- Purpose: balances a spinning head, 1,350 rpm, whose flyweight sits on the other side. About 1,400 g mm is needed in the middle setting.
- Datum: spindle axis, in the rear face of the front disc, on which the part lies; x toward the part, z toward the operator.
- Fixing: two M3 screws through radial slots in the disc, at (16, ±10), reaching 6 mm behind the face. The part slides 3.5 mm either way along x.
- A blade and its fork, y −6.5 to 5.5 at rest and up to y 6.5 when swung in, work from the disc back to z −7; the end of their hinge screw reaches y −7.1. The blade, 5 mm wide, is changed from outside, past this part, once its hinge screw, 4 mm thick at x 10.5 and z −3.5, is drawn out toward +y.
- Another disc lies at z −30. A sliding stop reaches x 8.5 beyond y 17.7.
- A guard allows 32 mm from the axis at the outermost setting.
- Demand: 1,000 a year. Plastic dust and copper hairs are about.

Much moment is wanted in little room, so this is steel; aluminium of the same size would give only a third. Free-cutting bright flat is quick to mill, and facing it to length sets the mass. Nickel keeps rust off.

The section is a slice of a 27.5 mm circle, from x 13 outward and 36 mm wide. Slid fully out, it reaches 31 mm; slid fully in, it starts at x 9.5 and stays 1 mm clear of the length stop. At 25 mm long it weighs about 72 g and gives close to 1,400 g mm. The 3.5 mm of slide changes this by 72 × 3.5 = 250 g mm either way.

A notch 15 mm wide and 8.5 mm deep, next to the disc, clears the fork by 1 mm and the end of its screw by 0.4 mm, and lets the blade out. The hinge screw, on its way out, passes the weight by 0.5 mm in the middle setting; from there outward the blade is changed without moving the weight, so the balance stays as set. Slid in by more than 0.5 mm, the weight blocks the screw, by 3 mm at the end of the slide. Then its place must be marked on the disc, and the weight slid out to the middle for the change and set back to the mark.

The M3 threads are 7.5 mm deep, for screws that reach in 6 mm. Slid fully out, it pulls with 0.00165 × 141² = 33 N at speed, which the two screws hold by clamping.

The part in OpenSCAD (millimetres):

```openscad
// Counterweight. Origin on the spindle, in the face that lies on the front disc.

$fn = 96;
eps = 0.01;

PITCH = 0.5;  // M3
HEAD_D = 62;
SLOT_R = 16;
SLOT_SPAN = 20;
WEIGHT_SCREWS = [for (s = [-1, 1]) [SLOT_R, s * SLOT_SPAN / 2]];
// balances the head with the blade closed
WEIGHT_INNER = 13;
WEIGHT_R = 27.5;
WEIGHT_W = 36;
WEIGHT_L = 25;
// the blade goes in and out through it
WEIGHT_NOTCH_W = 15;
WEIGHT_NOTCH = 8.5;
WEIGHT_THREAD = 7.5;
WEIGHT_CORNER = 1;

// The room of a blind tapped hole under z = 0: thread, core drill and its point.
module tapped(d, depth) {
    core = (d - PITCH) / 2;
    floor_z = depth + 3 * PITCH;
    point = core / tan(59);
    rotate_extrude()
        polygon([
            [0, eps], [0, -floor_z - point], [core, -floor_z],
            [core, -depth], [d / 2, -depth], [d / 2, eps]
        ]);
}

module outline() {
    offset(r = WEIGHT_CORNER) offset(delta = -WEIGHT_CORNER)
        intersection() {
            circle(WEIGHT_R, $fn = 360);
            translate([WEIGHT_INNER, -WEIGHT_W / 2])
                square([WEIGHT_R, WEIGHT_W]);
        }
}

module weight() {
    difference() {
        translate([0, 0, -WEIGHT_L])
            linear_extrude(WEIGHT_L)
                outline();
        translate([-HEAD_D / 2, -WEIGHT_NOTCH_W / 2, -WEIGHT_NOTCH])
            cube([HEAD_D, WEIGHT_NOTCH_W, WEIGHT_NOTCH + eps]);
        for (p = WEIGHT_SCREWS)
            translate(p)
                tapped(3, WEIGHT_THREAD);
    }
}

weight();
```
